- A tie point for the cables of two small motors, on the flank of a robot's elbow gearbox. Beyond it they bend over into a turning hollow shaft.
- Datum: the lower of two M5 threads in the gearbox's flat pad. The other is 20 mm above it.
- The pad ends 16 mm below the datum; there is air underneath.
- Loom: a 22 mm sleeve, running straight up. Its tie, 4.8 mm wide, belongs 31 mm below the datum and 7 mm forward of it, toward the wrist.
- Load: the shaft's turning tugs at the loom; allow 50 N square to the plate.
- Oil mist and dust.
- Make 300 per year.

The tie belongs below the pad, so the piece is a small plate that hangs over the pad's edge. Both faces it works with are parallel, and a flat laser-cut plate does it without a bend. It is 2 mm DC01, tumbled so that no edge cuts the sleeve, and powder coated.

At the pad's edge, 15 mm above the tie, the plate is about 34 mm wide. A 50 N tug toward the gearbox bends it there with 50 × 15 / (34 × 2² / 6) = 33 MPa. A tug away from the gearbox lifts it off that edge and bends it at the lower screw, 31 mm above the tie, where the hole leaves 20.5 mm of its width: 50 × 31 / (20.5 × 2² / 6) = 113 MPa. DC01 yields at 140 MPa or more, so 2 mm sheet carries both.

The lower end is 40 mm wide to hold two slots 30 mm apart, wider than the 22 mm sleeve, so that the tie wraps round it without pinching. Each slot is 3 by 6 mm for the 4.8 mm tie. Above, the plate narrows to 26 mm, enough for its two 5.5 mm holes. Two screws keep it from swinging.

The model, in FreeCAD:

```python
"""Loom plate. x points forward, to the wrist, and y up; the datum, the lower M5 thread, lies at (107, 172). The loom's side is z = 0, the pad's side z = 2."""

import math
import FreeCAD as App
import Part
from FreeCAD import Vector

CLEAR = {3: 3.4, 4: 4.5, 5: 5.5, 6: 6.6, 8: 9, 10: 11, 12: 13.5, 16: 18}
TIE_HALF = 15


def contour(corners):
    """Start, middle and end of each rounded corner (u, v, radius) of an outline."""
    p = [Vector(u, v, 0) for u, v, _ in corners]
    arcs = []
    for k, (_, _, r) in enumerate(corners):
        a, b = (p[k] - p[k - 1]).normalize(), (p[(k + 1) % len(p)] - p[k]).normalize()
        turn = a.getAngle(b)
        leg = r * math.tan(turn / 2)
        arcs.append((p[k] - a * leg, p[k] + (b - a).normalize() * (r / math.cos(turn / 2) - r), p[k] + b * leg))
    return arcs


def outline(corners):
    arcs = contour(corners)
    edges = []
    for arc, following in zip(arcs, arcs[1:] + arcs[:1]):
        edges.append(Part.Arc(*arc).toShape())
        edges.append(Part.LineSegment(arc[2], following[0]).toShape())
    return Part.Face(Part.Wire(edges))


def oblong(u0, u1, v0, v1, r):
    return [(u0, v0, r), (u1, v0, r), (u1, v1, r), (u0, v1, r)]


def tie_slots(u, v):
    return [oblong(u + way * TIE_HALF - 1.5, u + way * TIE_HALF + 1.5, v - 3, v + 3, 1) for way in (-1, 1)]


LOOM_PLATE_X, LOOM_PLATE_TIE, LOOM_PLATE_T = 114, 141, 2
LOOM_PLATE_POINTS = [(107, 172), (107, 192)]
LOOM_PLATE = [(LOOM_PLATE_X - 20, 133, 3), (LOOM_PLATE_X + 20, 133, 3), (LOOM_PLATE_X + 20, 150, 6), (120, 164, 6), (120, 200, 3), (LOOM_PLATE_X - 20, 200, 3)]

thickness = Vector(0, 0, LOOM_PLATE_T)
plate = outline(LOOM_PLATE).extrude(thickness)
holes = [Part.makeCylinder(CLEAR[5] / 2, LOOM_PLATE_T, Vector(u, v, 0)) for u, v in LOOM_PLATE_POINTS]
windows = [outline(slot).extrude(thickness) for slot in tie_slots(LOOM_PLATE_X, LOOM_PLATE_TIE)]

result = plate.cut(holes + windows)
Part.show(result)
```
